The front wall of a fly reel's spool keeps the line in and carries the handle. With its rear face as datum, it rests on a 31 mm core, round a 20.75 mm boss that rises 3 mm to a latch lever which it must not touch; seven grooved pins, 1.4 mm in body and 1.5 mm over their ridges, with 2.2 mm heads, go through it into the core on a 27.2 mm circle. The handle stands 27.2 mm from the axis on a 4 mm tail that must end flush on the line side, with a 12.2 mm cup under it, and takes 50 N sideways 9.1 mm above the cup's underside; the frame around the flange is bored 68.4 mm, line of 0.5 mm must not pass, water is always about, and the year's quantity is 300.

I make it as a disc of 6061-T6, turned and bored from bar, then drilled and anodised. At 67.8 mm it clears the frame by 0.3 mm.

The face is crowned, from 1.5 mm thick at the rim to 2.5 mm near the middle. That adds metal toward the core and still stays 0.5 mm below the lever. The 20.8 mm bore slips over the boss, so the disc can be turned until its holes meet those in the core. The seven holes are 1.45 mm: the pins' bodies pass and their ridges bite.

A flat 12.4 mm seat is cut into the crown for the cup, leaving 1.5 mm of metal and 0.5 mm to the rim. The 4 mm hole is countersunk 0.7 mm behind, so the peened tail ends flush. At the cup's edge the handle load gives 6 × 50 × 9.1 / (12.4 × 1.5²) = 98 MPa.

The part in OpenSCAD (millimetres):

```openscad
// Front flange, its crowned face up; z = 0 is the rim's front edge, 1.5 mm above the rear face.

$fn = 96;

PEEN = 0.7; // countersink for a peened tail
SPOOL_D = 67.8;
CROWN = 1;
FACE_BREAK = 0.2;
BOSS_D = 20.8;
COVE_D = 26.4;
COVE_DEPTH = 0.8;
PIN_CIRCLE_D = 27.2;
LINE_DEPTH = 0.2;
RIM_T = 1.5;
BREAK = 0.3;
PINS = 7;
FLANGE_HOLE_D = 1.45;
HANDLE_Y = 27.2;
CUP_SEAT_D = 12.4;
HANDLE_TAIL_D = 4;

eps = 0.01;

rim = SPOOL_D / 2;
bore = BOSS_D / 2;
cove = COVE_D / 2;
crown_r = 10 * round((rim^2 - cove^2) / (2 * CROWN) / 10);
cove_r = ((cove - bore)^2 + COVE_DEPTH^2) / (2 * COVE_DEPTH); // level at the bore

// Points of an arc from p towards q, without q itself: clockwise for r > 0,
// counterclockwise for r < 0. The first "skip" mm of the arc are left out.
function arc(p, q, r, skip = 0, n = 24) =
    let (
        d = q - p,
        len = norm(d),
        c = (p + q) / 2 + sign(r) * sqrt(r^2 - len^2 / 4) * [d.y, -d.x] / len,
        start = atan2(p.y - c.y, p.x - c.x),
        sweep = 2 * asin(len / 2 / abs(r)),
        first = skip / abs(r) * 180 / PI
    )
    [for (i = [0 : n - 1])
        let (a = start - sign(r) * (first + (sweep - first) * i / n))
        c + abs(r) * [cos(a), sin(a)]];

module profile() {
    polygon(concat(
        arc([cove, CROWN], [bore, CROWN - COVE_DEPTH], cove_r),
        [
            [bore, CROWN - COVE_DEPTH],
            [bore, -RIM_T + BREAK],
            [bore + BREAK, -RIM_T],
            [rim - BREAK, -RIM_T],
            [rim, -RIM_T + BREAK],
            [rim, -FACE_BREAK] // the rim's upper corner
        ],
        arc([rim, 0], [cove, CROWN], -crown_r, skip = FACE_BREAK)
    ));
}

module line() {
    translate([PIN_CIRCLE_D / 2, CROWN])
        circle(r = LINE_DEPTH, $fn = 4);
}

module pin_holes() {
    for (i = [0 : PINS - 1])
        rotate(-90 + i * 360 / PINS)
            translate([PIN_CIRCLE_D / 2, 0, -RIM_T - eps])
                cylinder(d = FLANGE_HOLE_D, h = RIM_T + CROWN + 2 * eps);
}

module cup_seat() {
    translate([0, HANDLE_Y, 0])
        cylinder(d = CUP_SEAT_D, h = CROWN + eps);
}

module handle_tail_hole() {
    translate([0, HANDLE_Y, -RIM_T - eps]) {
        cylinder(d = HANDLE_TAIL_D, h = RIM_T + 2 * eps);
        cylinder(r1 = HANDLE_TAIL_D / 2 + PEEN + eps, r2 = HANDLE_TAIL_D / 2, h = PEEN + eps);
    }
}

module flange() {
    difference() {
        rotate_extrude($fn = 288)
            difference() {
                profile();
                line();
            }
        pin_holes();
        cup_seat();
        handle_tail_hole();
    }
}

flange();
```
